A robot's turret turns on a cast-iron base. If the control fails, a lug on the turret must be caught by a post on the base.

- The post stands on a milled pad, Ø34, 121 mm from the turret's axis. Under the pad is an iron rib 30 mm wide and 19 mm deep, which may be machined to suit.
- Heights count from the pad. The lug sweeps past from 40 to 58 mm. Screw heads on the turret pass at 58 mm, so the post must stay lower. From 33 mm up, the turret's round wall passes 14 mm from the post's axis.
- A bought urethane sleeve, 14 mm bore, 20 mm outside and 16 mm long, takes light touches and must sit where the lug strikes.
- The drive can lean on the post with 216 Nm without harming it.
- A crash brings about 140 J. The post may be spoilt, but base and lug may not, and it must be quick to renew.
- 1,500 a year, indoors.

The post is a fuse, so it should bend and not snap. That points to mild steel, turned from bar in one piece and blackened.

The drive pushes with 216 / 0.121 = 1.8 kN. The post ends at 52 mm, 6 mm under the passing screw heads. The shank is Ø15 and starts 12 mm above the pad, so the lever is 40 mm at most: 71 Nm, or 216 MPa against a yield of 225 for bar this thick. The full section bends at about 127 Nm, or 3.2 kN at the top, 1.8 times the drive's push. At 127 Nm, 140 J would lean it by 1.1 rad, or 63°, but at about 55° the lug slips over its top. The steel hardens as it bends, which helps, but how far it bends in taking 140 J needs a crash trial, and the post mustn't be relied on until the lug has been held in one.

The top 16 mm is turned to Ø13.9 for the sleeve, whose lower end rests on the shank's shoulder. Below, an M16 stem 18 mm long uses the rib's depth, with 14 mm of thread under a relief of Ø13, and a Ø30 foot spreads the bending over the pad. A cone leads from foot to shank. Two flats, 27 mm across, take a spanner. A post that leans more than about 10° would strike the turret's wall as it turns, so its shank is sawn off above the foot before the foot is unscrewed.

The model, in CadQuery:

```python
"""Stop post. It catches the turret's lug. It stands the drive's peak torque; in a crash its slim mild steel shank bends, before lug,
thread relief or casting give, and is meant to take up the crash's energy. It is then renewed"""

import cadquery as cq

STOP_POST_D = 15
STOP_POST_H = 52
STOP_POST_THREAD = (16, 18)
STOP_POST_FOOT = (30, 12)
STOP_SLEEVE = (14, 20, 16)

lead = 1
thread_r = STOP_POST_THREAD[0] / 2
foot_r = STOP_POST_FOOT[0] / 2
sleeve_r = (STOP_SLEEVE[0] - 0.1) / 2
shoulder = STOP_POST_H - STOP_SLEEVE[2]

STOP_FLATS, STOP_SPANNER, STOP_RELIEF = (2, STOP_POST_FOOT[1]), 27, (13, -4.15, 0)
root, relief_low, relief_high = STOP_RELIEF

# A profile of (radius, z), revolved about z.
STOP_PROFILE = [
    (0, -STOP_POST_THREAD[1]),
    (thread_r - lead, -STOP_POST_THREAD[1]),
    (thread_r, -STOP_POST_THREAD[1] + lead),
    (thread_r, relief_low),
    (root / 2, relief_low),
    (root / 2, relief_high),
    (foot_r, 0),
    (foot_r, STOP_POST_FOOT[1] - 3),
    (STOP_POST_D / 2, STOP_POST_FOOT[1]),
    (STOP_POST_D / 2, shoulder),
    (sleeve_r, shoulder),
    (sleeve_r, STOP_POST_H - lead),
    (sleeve_r - lead, STOP_POST_H),
    (0, STOP_POST_H),
]

post = cq.Workplane("XZ").polyline(STOP_PROFILE).close().revolve(360, (0, 0, 0), (0, 1, 0))

# spanner flats, front and rear
low, high = STOP_FLATS
flat_x = STOP_SPANNER / 2 + 5 / 2
flats = (
    cq.Workplane("XY", origin=(0, 0, low))
    .pushPoints([(flat_x, 0), (-flat_x, 0)])
    .rect(5, 2 * STOP_SPANNER)
    .extrude(high - low)
)

result = post.cut(flats)
```
